Four legs hold up a 30 kg underwater robot on the pool deck, with the underside of its frame 222 mm above the floor. Each stands under a 25.4 mm slotted rail where a crossbar meets it, and angle brackets with M6 screws 12.7 mm from the heel can tie it to both bars. A soft pouch of ballast, up to 0.7 kg, is folded round the lower end and needs about 30 mm of filling beneath it. A strap 3.6 mm wide and 1.2 mm thick draws the pouch in 47 mm above the floor, and the pouch must not slide off when the robot is lifted. Allow for landing on two legs, 147 N each, and for a sideways drag of 70 N at the floor. Pool water; four a year.

Slotted 25.4 mm bar in 6063-T6 suits the brackets on two faces at once, since every face has a slot for their nuts. I saw it to 190.5 mm, which leaves 31.5 mm between its end and the floor for the pouch's filling.

Sideways drag governs. At the brackets' lower edge, 25 mm below the frame, it gives 70 N × 197 mm = 13.8 N m. The section modulus is about 1,500 mm³, so the stress is 9 MPa, far below what the alloy bears.

One 5 mm hole goes right across the leg, 15.5 mm from its lower end, which is 47 mm above the floor. The strap passes through it, so the pouch hangs on the leg itself and not on friction. Bending is slight so near the end, and the hole costs no useful strength. The bar is anodised.

The model, in build123d:

```python
"""Leg. z runs up from its lower end, which is 31.5 mm above the floor; LOW_Z, FOOT_SEAT and WAIST_Z are heights above the floor."""

from functools import cache
from build123d import *

BAR = 25.4  # 10-series slotted bar
HALF = BAR / 2
BAR_CORNER = 2.4
BAR_BORE = 5
SLOT_MOUTH, SLOT_LIP, SLOT_DEPTH = 6.5, 2.2, 8.2
SLOT_WIDE, SLOT_SHOULDER, SLOT_FLOOR = 14.4, 3.9, 5.8
LEG = 190.5
LOW_Z = 222  # underside of the lower frame
FOOT_SEAT = LOW_Z - LEG
WAIST_Z = 47
TIE_HOLE = 5  # the tie also passes through the leg, so that the pouch can't slide off


def slot_outline(face):
    """A T-slot in a face that lies so far from the middle, toward +y."""
    side = [(SLOT_MOUTH / 2, 0), (SLOT_MOUTH / 2, SLOT_LIP), (SLOT_WIDE / 2, SLOT_LIP), (SLOT_WIDE / 2, SLOT_SHOULDER), (SLOT_FLOOR / 2, SLOT_DEPTH)]
    return [(u, face - d) for u, d in side[::-1]] + [(-u, face - d) for u, d in side]


@cache
def bar_section():
    with BuildSketch() as section:
        RectangleRounded(BAR, BAR, BAR_CORNER)
        with PolarLocations(0, 4):
            Polygon(*slot_outline(HALF), align=None, mode=Mode.SUBTRACT)
        fillet([v for v in section.vertices() if abs(max(abs(v.X), abs(v.Y)) - HALF) < 0.01 and min(abs(v.X), abs(v.Y)) < SLOT_MOUTH], 0.8)
        Circle(BAR_BORE / 2, mode=Mode.SUBTRACT)
    return section.sketch


def discs(places, d, plane):
    with BuildSketch(plane) as sketch:
        with Locations(*places):
            Circle(d / 2)
    return sketch.sketch


with BuildPart() as leg:
    extrude(bar_section(), LEG)
    extrude(discs([(0, WAIST_Z - FOOT_SEAT)], TIE_HOLE, Plane.YZ), HALF, both=True, mode=Mode.SUBTRACT)

result = leg.part
```
